We need the end fitting that joins an actuator's rod to a control surface. With the pin's centre as datum, the rod's M20 × 1.5 stud ends 35 mm below, and a 10 mm locknut on it, drilled for lock wire, has its upper face at 55 mm. The pin turns in a greased spherical bearing, whose ring is 38 mm across and 16 mm wide and whose ball is 25 mm wide. The fork clamps that ball, has cheeks of 22 mm radius and tilts 8° each way. The load is 12 kN, 16 kN at peak, in push and pull. Mechanics grease the bearing in place, through M6 nipples that can be reached from either edge, and hold the fitting with a spanner while they tighten the nut. It stands in rain, unpainted. The shop makes 120 a year.

Tilt sets the thickness. At 18 mm, the head at the cheeks' rim swings to 22 × tan 8° + 9 ÷ cos 8° = 12.2 mm, and the fork gives 12.5. The head is 50 mm across, so 6 mm of metal stands round the bearing. With its edges rounded, that makes about 202 mm², or 79 MPa at 16 kN. I mill it from 17-4PH plate, which is strong and needs no paint.

An 18 mm plate can't hold an M20 thread, so the shank is a cross: the plate, 32 mm wide, and a block 29 mm thick across it. The block leaves 4.5 mm outside the thread, or 3.5 mm in the cross's inner corners, and gives the spanner its flats. It stops 27 mm below the pin, clear of the tilted cheeks.

Without a hole in the fitting for its wire, the locknut could work loose. The shank's plate therefore has a 1.6 mm hole through its thickness, 50 mm below the pin and 13 mm to one side of the thread's axis, which leaves 2.2 mm of metal to the thread.

The thread is 22.5 mm deep, and the stud fills 20 mm of it. The bearing is pressed in against a 1 mm lip. Two grease ways, one from each edge, enter 16 mm below the pin, where the metal beside the bearing is thicker.

The part in CadQuery (millimetres):

```python
"""Rod end."""

import cadquery as cq

LEAD_IN = 0.5  # chamfer at a bore's mouth
PRESS = 0.04  # interference of a spherical bearing, taken off its bore
ROD_END_D, ROD_END_T, ROD_END_SHANK, ROD_END_FLATS = 50, 18, 55, 29  # the head of ISO 12240-4 series K: it tilts 8 degrees in a fork that clamps the ball
ROD_END_BEARING = (20, 38, 25, 16, 33)  # bore, outside, ball width, ring width, sphere
NIPPLE_Y = ROD_END_D / 2
NIPPLE_Z = -16

ROD_END_SOCKET = 22.5
PITCH = 1.5

r, shank = ROD_END_D / 2, 16
part = (
    cq.Workplane("YZ", origin=(-ROD_END_T / 2, 0, 0))
    .moveTo(-shank, -ROD_END_SHANK)
    .lineTo(shank, -ROD_END_SHANK)
    .lineTo(shank, -33)
    .lineTo(r, -24)
    .lineTo(r, 0)
    .threePointArc((0, r), (-r, 0))
    .lineTo(-r, -24)
    .lineTo(-shank, -33)
    .close()
    .extrude(ROD_END_T)
)
part = part.edges("|X").edges(cq.selectors.BoxSelector((-10, -shank - 1, -34), (10, shank + 1, -32))).fillet(12)
part = part.edges("|X").edges(cq.selectors.BoxSelector((-10, -r - 1, -25), (10, r + 1, -23))).fillet(14)
part = part.faces("<X or >X").edges("not <Z").fillet(4)

# spanner flats
part = part.union(
    cq.Workplane("XY", origin=(0, 0, -ROD_END_SHANK)).rect(ROD_END_FLATS, 20).extrude(28)
)

# Seat of a spherical bearing, central in an eye; the ring stops on a lip.
_, outside, _, width, _ = ROD_END_BEARING
mouth, seat, lip = ROD_END_T / 2, (outside - PRESS) / 2, outside / 2 - 1
part = part.cut(
    cq.Workplane("XY")
    .polyline([
        (mouth, 0),
        (mouth, seat + LEAD_IN),
        (mouth - LEAD_IN, seat),
        (-width / 2, seat),
        (-width / 2, lip),
        (-mouth, lip),
        (-mouth, 0),
    ])
    .close()
    .revolve(360, (0, 0, 0), (1, 0, 0))
)

# Blind tapped hole, drilled on past the thread.
for d, depth in [(20, ROD_END_SOCKET), (20 - PITCH, ROD_END_SOCKET + 2 * PITCH)]:
    part = part.cut(cq.Workplane("XY", origin=(0, 0, -ROD_END_SHANK)).circle(d / 2).extrude(depth))

for side in (-1, 1):  # grease ways to the bearing
    for d, depth in [(6, 5.5), (5, 8), (3.2, NIPPLE_Y)]:
        part = part.cut(
            cq.Workplane("XZ", origin=(0, side * NIPPLE_Y, NIPPLE_Z)).circle(d / 2).extrude(side * depth)
        )

# anchors the locknut's wire
part = part.cut(cq.Workplane("YZ", origin=(-ROD_END_T / 2, 13, -50)).circle(0.8).extrude(ROD_END_T))

result = part
```
